Please design the inner shell of a toy kitten's right hind leg. It carries the leg on the body and, with an outer shell, encloses a wheel in the paw.

Datum: hip pivot, X forward, Y up, Z outward, seam between the shells at Z 0. All in mm.
- Body: a flat floor at Z -14.6, in a dish 31 across. The leg bears on it and swings ±12°, ±15° if forced.
- Drive: a 10 square key, 5 long, enters from Z -14.4, turned -23° from X. A 2.6 screw on the axis reaches Z -0.4.
- Outer shell: lip 1.3 high, 1 to 1.9 inside the skin; 5.4 bosses for 2.6 screws at (4, -56.5), (-10, -30), (3.8, 8.9).
- Wheel 16 across and 15.8 wide at (4, -70), pawl 3.6 wide at (-8, -63); both centred at Z 1.5 on pins 2 × 20.

The floor is at Y -78. A child may pull the paw outward with 70 N at Y -66. Falls from 0.85 m. We need 60,000 a year.

The hip end matters most: 70 N at 66 mm is 4.6 N·m, and it all leaves through this shell. A round pad, 28 mm across, bears on the body's floor and spreads the tilt. In its middle is a square socket with 2 mm walls for the key. Behind that, a boss runs almost to the seam, so the screw goes 9 mm deep into plastic.

I mould the shell in ABS. The wall is 2.5 mm, because legs take the falls. Everything draws along Z: three screw wells with tubes round them, the rebate for the lip, and two posts with blind holes that trap the pins once the outer shell is on. No pin needs a fastener.

The wheel well is 17.2 mm across at its deep end, which leaves 0.6 mm round the wheel. It leans 3° where the mould's halves meet. Heel and toe are rounded up to clear the floor as the leg swings. A crease marks the toes.

CAD program (CadQuery, mm):

```python
"""Hind right inner."""

import math
import cadquery as cq


def polar(r, angle):
    return cq.Vector(r * math.cos(math.radians(angle)), r * math.sin(math.radians(angle)))


WALL = 2
STOUT = 2.5
DRAFT = 0.6
PLAY = 0.1
LIP_FROM, LIP_HIGH = 1, 1.3  # seam lip, measured in from the skin
SEAT = 2  # floor of a screw well
SHUT = 3  # lean of an opening's edge where the mould's halves shut on each other
LARGE = dict(pilot=2.1, boss=5.4, clear=2.8, well=5.4, tube=8)
HIP, SHOULDER = cq.Vector(-37, 78), cq.Vector(37, 78)
SOCKET_Z = 33.4
LEG_Z = 48  # the seam between a leg's shells
LEG_LINES = ((-15, 24.5, 11, 23.5), (-25.5, 13.5, 24, 13.5), (-25.5, -8, 24.5, -7), (-23.5, -21.5, 14.5, -23), (-28.5, -36.5, 5.5, -35), (-25, -51, 5.5, -44),
             (-19.5, -65, 7, -49.5), (-12, -73.5, 9.5, -51), (4, -76.5, 13, -51), (18.5, -73, 19, -52), (24, -68.5, 23.5, -58))
LEG_INNER = (8, 13.5, 13.5, 11, 11.5, 11.5, 12, 13, 14, 13, 9)
LEG_FULL = (4, 4, 4, 4, 4, 4, 5, 6, 6, 6, 4)
LEG_SCREWS = ((4, -56.5), (-10, -30), (3.8, 8.9))
TOE_AT, TOE_DEEP = cq.Vector(11, -64, -4), 1.7
WHEEL_D = 16
TYRE_W = 4
RATCHET_W = 7.8
WHEEL_AT = cq.Vector(4, WHEEL_D / 2 - HIP.y, 1.5)
PAWL_FROM, PAWL_W, AXLE_L, PIN_D = cq.Vector(-12, 7), 3.6, 20, 2
KEY_AF, KEY_DEEP, PAD_D, LEG_PAD = 10, 5, 28, SOCKET_Z + 0.2 - LEG_Z
LEVER = 14.5
ROD_SLOPE = -math.degrees(math.asin(LEVER / SHOULDER.x))


def blend(rows, u):
    """The row at u, 0 to 1, on the cubic B-spline that has these control rows."""
    spans = len(rows) - 3
    knots, k = [0, 0, 0, *range(spans + 1), spans, spans, spans], min(int(u * spans), spans - 1)
    near = list(rows[k:k + 4])
    for level in (1, 2, 3):
        for j in range(3, level - 1, -1):
            f = (u * spans - knots[k + j]) / (knots[k + j + 4 - level] - knots[k + j])
            near[j] = [a + (b - a) * f for a, b in zip(near[j - 1], near[j])]
    return near[3]


def spot(rows, u, t):
    """A point of the skin: the section at u stands on the rung between two lines in XY, and t runs round it."""
    xa, ya, xb, yb, high, full = blend(rows, u)
    f, s = 1 + full / 100 * math.sin(2 * t) ** 2, math.sin(t)
    c = f * math.cos(t) / 2
    return cq.Vector((xa + xb) / 2 + (xa - xb) * c, (ya + yb) / 2 + (ya - yb) * c, high * s * f)


def ladder(rows):
    """A skin's control rows (xa, ya, xb, yb, height, fullness), with each end domed."""
    pole = lambda r: ((r[0] + r[2]) / 2, (r[1] + r[3]) / 2) * 2 + (0, r[5])
    return [pole(rows[0]), *rows, pole(rows[-1])]


def net(rows, count, around):
    """Rings of points with their outward normals, closer toward the ends. A ring starts on the crown below."""
    fine = [k / 400 for k in range(401) if spot(rows, k / 400, math.pi / 2).z > 0.6]
    rails = [[spot(rows, u, t * math.pi / 2) for t in range(3)] for u in fine]
    run = [0]
    for a, b in zip(rails, rails[1:]):
        run.append(run[-1] + sum((p - q).Length for p, q in zip(a, b)))
    rings, e = [], 1e-4
    for k in range(count):
        step = k / (count - 1)
        s = run[-1] * (step - 0.08 * math.sin(2 * math.pi * step))
        i = min(sum(r <= s for r in run) - 1, len(run) - 2)
        u = fine[i] + (fine[i + 1] - fine[i]) * (s - run[i]) / (run[i + 1] - run[i])
        turns = [2 * math.pi * (j / around - 0.25) for j in range(around)]
        rings.append([(spot(rows, u, t), (spot(rows, u, t + e) - spot(rows, u, t - e)).cross(spot(rows, u + e, t) - spot(rows, u - e, t)).normalized()) for t in turns])
    return rings


AROUND = 20
LEG_NET = net(ladder([(*r[2:], *r[:2], h, full) for r, h, full in zip(LEG_LINES, LEG_INNER, LEG_FULL)]), 44, AROUND)


def sections(inset):
    """The net's rings, set in square to the skin; the first and the last are flat."""
    rings, quarter = [[point - out * inset for point, out in ring] for ring in LEG_NET], AROUND // 4
    for ring in (rings[0], rings[-1]):
        flat = cq.Plane(ring[quarter], normal=(ring[quarter] - ring[-quarter]).cross(cq.Vector(0, 0, 1)))
        ring[:] = [p.projectToPlane(flat) for p in ring]
    return rings


def skin(inset=0):
    """The lofted solid, set in by inset. It is closed by flats on the crown that the half shell discards."""
    wires = []
    for ring in sections(inset):
        ring = [cq.Vector(p.x, p.y, -p.z) for p in ring]
        wires.append(cq.Wire.assembleEdges([
            cq.Edge.makeSpline(ring[1:], parameters=list(range(1, len(ring)))),
            cq.Edge.makeLine(ring[-1], ring[0]),
            cq.Edge.makeLine(ring[0], ring[1]),
        ]))
    return cq.Solid.makeLoft(wires)


def outline(inset):
    """The skin's outline on its seam plane, set in by inset."""
    a, b = ([cq.Vector(ring[j].x, ring[j].y, 0) for ring in sections(inset)] for j in (AROUND // 4, -AROUND // 4))
    curve = cq.Edge.makeSpline(a + b[::-1], periodic=True)
    stops = [curve.paramAt(k / 9) for k in range(10)]
    return cq.Wire.assembleEdges([curve.trim(u0, u1) for u0, u1 in zip(stops, stops[1:])])


def band(outer, inner, z0, z1):
    """A ring along the seam, between two insets."""
    a, b = (cq.Solid.makeLoft([outline(inset).moved(cq.Location((0, 0, z))) for z in (z0, z1)], True) for inset in (outer, inner))
    return cq.Workplane(obj=a).cut(b)


def rebate():
    """The room for the other half's lip."""
    return band(LIP_FROM - PLAY, STOUT + 0.4, 0.5, -(LIP_HIGH + 0.2))


def post(at, d, z0, z1, draft=DRAFT):
    """A round post or hole along Z: d across at z0, growing by its draft toward z1."""
    at, long = cq.Vector(at), abs(z1 - z0)
    base = cq.Plane((at.x, at.y, z0), (0.6, 0.8, 0), (0, 0, z1 - z0))
    if draft:
        solid = cq.Solid.makeCone(d / 2, d / 2 + long * math.tan(math.radians(draft)), long)
    else:
        solid = cq.Solid.makeCylinder(d / 2, long)
    return solid.moved(cq.Location(base))


def tubes(places, screw):
    return [post(at, screw["tube"], 0, -60) for at in places]


def wells(places, screw):
    return [hole for at in places for hole in (post(at, screw["well"], -SEAT, -70), post(at, screw["clear"], 1, -(SEAT + 1), 0))]


def toe_crease(body):
    """The crease between two toes. Its outer flank runs along the pull, so that it draws."""
    centre, cuts = TOE_AT, []
    for angle, part in ((100, -0.2), (75, 0.6), (48, 0.95), (20, 1), (-8, 1), (-35, 0.85), (-58, 0.4), (-75, -0.2)):
        out = polar(1, angle)
        ray = cq.Edge.makeLine(centre, centre + out * 100).intersect(body)
        reach = min(r for v in ray.Vertices() if (r := (v.Center() - centre).dot(out)) > 1e-3)
        corner = lambda r, z: centre + out * (reach - TOE_DEEP * part + r) - cq.Vector(0, 0, z)
        cuts.append(cq.Wire.makePolygon([corner(0, 0), corner(3.5, -3.2), corner(3.5, 7), corner(-0.3, 7)], close=True))
    return cq.Solid.makeLoft(cuts)


def wheel_well():
    return post(WHEEL_AT, WHEEL_D + 1.2, WHEEL_AT.z - (RATCHET_W / 2 + TYRE_W + 0.5), 2, SHUT)


def key_socket(wall=0):
    """The seat of the coupler's square key, grown by wall."""
    long = KEY_DEEP + wall + 2
    across = KEY_AF + PLAY + 2 * wall + 2 * long * math.tan(math.radians(DRAFT))
    return (
        cq.Workplane("XY", origin=(0, 0, LEG_PAD - 2))
        .rect(across, across)
        .extrude(long, taper=DRAFT)
        .rotate((0, 0, 0), (0, 0, 1), ROD_SLOPE)
        .val()
    )


def leg_pad(inset):
    """The round pad by which a leg bears on its dish, set in by inset.."""
    return post((0, 0), PAD_D - 2 * inset, LEG_PAD + inset, LEG_PAD + 8, 2)


def leg_shell():
    """The inner shell of a right leg about its pivot."""
    wheel, pawl, face = WHEEL_AT, WHEEL_AT + PAWL_FROM, LEG_PAD
    outer, inner = skin(), skin(STOUT)
    inside = [
        toe_crease(inner),
        post(wheel, 6.4, wheel.z - (RATCHET_W / 2 + TYRE_W + 0.2), -20),
        post(pawl, 4.6, wheel.z - (PAWL_W / 2 + 0.2), -20),
        *tubes(LEG_SCREWS, LARGE),
        key_socket(WALL),
        post((0, 0), LARGE["boss"], -0.2, face),
    ]
    room = cq.Workplane(obj=inner).union(leg_pad(STOUT)).val().cut(*inside)
    shell = (
        cq.Workplane(obj=outer)
        .cut(cq.Workplane("XY").box(200, 200, 50, centered=(True, True, False)))
        .cut(toe_crease(outer))
        .union(leg_pad(0))
        .cut(cq.Workplane("XY").newObject(room.Solids()))
    )
    holes = [
        *(post(at, PIN_D, wheel.z - (AXLE_L / 2 + PLAY), wheel.z) for at in (wheel, pawl)),
        *wells(LEG_SCREWS, LARGE),
        key_socket(),
        post((0, 0), LARGE["pilot"], face + KEY_DEEP - 1, 0, -DRAFT),
    ]
    for hole in holes:
        shell = shell.cut(hole)
    return shell.cut(rebate()).cut(wheel_well())


result = leg_shell()
```
